- Joins a swinging frame to the crank that drives it, through two ball bearings in a column.
- Positions from the shaft's front end:
  - frame hub, bore 30 mm, 0 to 67 mm, with a recess 40.5 mm wide and 10 deep in front
  - front bearing, bore 25, 78 to 93 mm
  - rear bearing, bore 25, 195 to 207 mm
  - crank, bore 22, 218 to 262 mm
- Hub and crank are of cast aluminium A356.
- Loose spacers fill the gaps. The whole row must be held tight endwise, from the rear.
- The shaft goes in from the front, through both inner rings, by hand.
- Torque between crank and hub up to 110 N m, without slip.
- Bending up to 230 N m at the front bearing.
- Two million swings a year; 400 shafts a year.

Diameters that fall from front to rear let the shaft slide in from one side: a 40 mm head, then 30, 25, 22 and an M20 × 1.5 thread. One nut draws hub, spacers, inner rings and crank against the head. Each seat ends 1 or 2 mm short of its neighbour's face, so the nut clamps the row and not a shoulder.

It is turned from C45 bar, quenched and tempered. At the front bearing, 230 N m on 25 mm gives 150 MPa. The step from 30 to 25 mm sees nearly as much. In fatigue a sharp corner there would about double the stress, to 290 MPa, and C45 of this size endures some 280 at best, even quenched and tempered: the shaft could crack. So the 30 mm seat ends at 65 mm, 2 mm inside the hub, and runs into the 25 mm with a 1.9 mm radius, which is all that the seat's 0.5 mm chamfer leaves room for. That lowers the factor to about 1.6 and the stress to 230 MPa; a fatigue test should still watch the step.

The bearing seats are ground to 24.99 mm, so the rings slide on. Between them the shaft is relieved to 24.4, which shortens both the grinding and the tight travel.

The nut's friction carries the torque, and keys back it up: 8 mm wide at the hub, 6 mm at the crank. At the crank, 110 N m is 10 kN, or 95 MPa on the 30 × 3.5 mm flank in the shaft. The crank holds only 2.5 mm of the key, which makes 133 MPa. Heat-treated A356 yields at about 170, so the key would hold a single jolt, but torque that reverses at every swing would beat the keyway wide. The nut must therefore be tightened to 160 N m, which gives about 40 kN: with a friction of 0.12 at a radius of 13 mm on both sides of the crank, that holds 125 N m.

The model, in build123d:

```python
"""Swing shaft, turned from C45 bar, quenched and tempered."""

from collections import namedtuple
from functools import cache
from build123d import *

Y = Vector(0, 1, 0)
Z = Vector(0, 0, 1)
LEAD_IN = 0.5
BEARING_BORE = 25
BEARING_W = 15
FRONT_BEARING_X = -62
REAR_BEARING_W = 12
REAR_BEARING_X = 55
HUB_FRONT = -140
HUB_REAR = -73
HUB_BORE = 30
SHAFT_HEAD_D, SHAFT_HEAD = 40, 10
SPACER_L = FRONT_BEARING_X - HUB_REAR
CRANK_X = REAR_BEARING_X + REAR_BEARING_W + SPACER_L
CRANK_L = 44
CRANK_BORE = 22
SHAFT_THREAD = 20
SHAFT_END = 138
SHAFT_SEAT = BEARING_BORE - 0.01  # ground g5: it slides through the inner rings, which the nut then clamps
SHAFT_STEPS = [(d, x - HUB_FRONT) for d, x in (
    (SHAFT_HEAD_D, HUB_FRONT + SHAFT_HEAD), (HUB_BORE - 0.02, HUB_REAR - 2), (SHAFT_SEAT, CRANK_X - 1),
    (CRANK_BORE - 0.02, CRANK_X + CRANK_L - 2), (SHAFT_THREAD, SHAFT_END))]
WAIST_D, WAIST_RAMP, WAIST_Z = 24.4, 2, (FRONT_BEARING_X + BEARING_W + 1 - HUB_FRONT, REAR_BEARING_X - 1 - HUB_FRONT)  # relief between the seats
SHAFT_GROOVES = [(17.7, SHAFT_STEPS[-2][1], 3)]  # thread relief
STEP_RADIUS = 1.9  # from the hub's seat into the bearing's, against fatigue; it ends inside the hub, clear of the spacer
Key = namedtuple("Key", "w h length shaft_depth hub_depth x")  # DIN 6885 A
HUB_KEY, CRANK_KEY = Key(8, 7, 40, 4, 3.3, -102), Key(6, 6, 36, 3.5, 2.8, 99)


def outline(corners, plane=Plane.XY):
    """A sketch through corners (u, v) or (u, v, radius)."""
    with BuildSketch() as sketch:
        Polygon(*[corner[:2] for corner in corners], align=None)
        for u, v, *radius in corners:
            if any(radius):
                fillet(sketch.vertices().sort_by_distance((u, v, 0))[0], radius[0])
    return plane * sketch.sketch


def turned(points, mode=Mode.ADD):
    """A half section (radius, z) revolved about z."""
    revolve(outline(points, Plane.XZ), Axis.Z, mode=mode)


def contour(steps, edge=LEAD_IN):
    """The (radius, z) outline of a stepped shaft from z = 0; steps are (diameter, z of its end), and every outer corner is chamfered."""
    points, start = [], 0
    for k, (d, end) in enumerate(steps):
        r = d / 2
        before, after = (steps[j][0] / 2 if 0 <= j < len(steps) else 0 for j in (k - 1, k + 1))
        points += [(r - edge, start), (r, start + edge)] if r - before > edge > 0 else [(r, start)]
        points += [(r, end - edge), (r - edge, end)] if r - after > edge > 0 else [(r, end)]
        start = end
    return points


def stepped(steps, grooves=(), edge=LEAD_IN, mode=Mode.ADD):
    """A stepped shaft along z with grooves (diameter, z, width)."""
    turned([(0, 0), *contour(steps, edge), (0, steps[-1][1])], mode)
    for d, z, width in grooves:
        outer = max(step for step, end in steps) / 2 + 1
        turned([(d / 2, z), (outer, z), (outer, z + width), (d / 2, z + width)], Mode.SUBTRACT)


def slot(length, width, plane, depth, mode=Mode.SUBTRACT):
    """A round-ended slot along the plane's x, cut in along its normal."""
    with BuildSketch() as sketch:
        SlotOverall(length, width)
    extrude(plane * sketch.sketch, depth, mode=mode)


def shaft_waist():
    start, end = WAIST_Z
    return [(SHAFT_SEAT / 2, start), (WAIST_D / 2, start + WAIST_RAMP), (WAIST_D / 2, end - WAIST_RAMP), (SHAFT_SEAT / 2, end)]


@cache
def make_swing_shaft():
    with BuildPart() as shaft:
        stepped(SHAFT_STEPS, SHAFT_GROOVES)
        fillet([edge for edge in shaft.edges().filter_by(GeomType.CIRCLE) if abs(edge.center().Z - SHAFT_STEPS[1][1]) < 0.01 and abs(edge.radius - SHAFT_SEAT / 2) < 0.01], STEP_RADIUS)
        turned([(SHAFT_SEAT, WAIST_Z[0]), *shaft_waist(), (SHAFT_SEAT, WAIST_Z[1])], Mode.SUBTRACT)
        for key, seat in ((HUB_KEY, HUB_BORE), (CRANK_KEY, CRANK_BORE)):
            slot(key.length, key.w, Plane((0, seat / 2 - key.shaft_depth, key.x - HUB_FRONT), x_dir=Z, z_dir=Y), key.h)
    return shaft.part


result = make_swing_shaft()
```
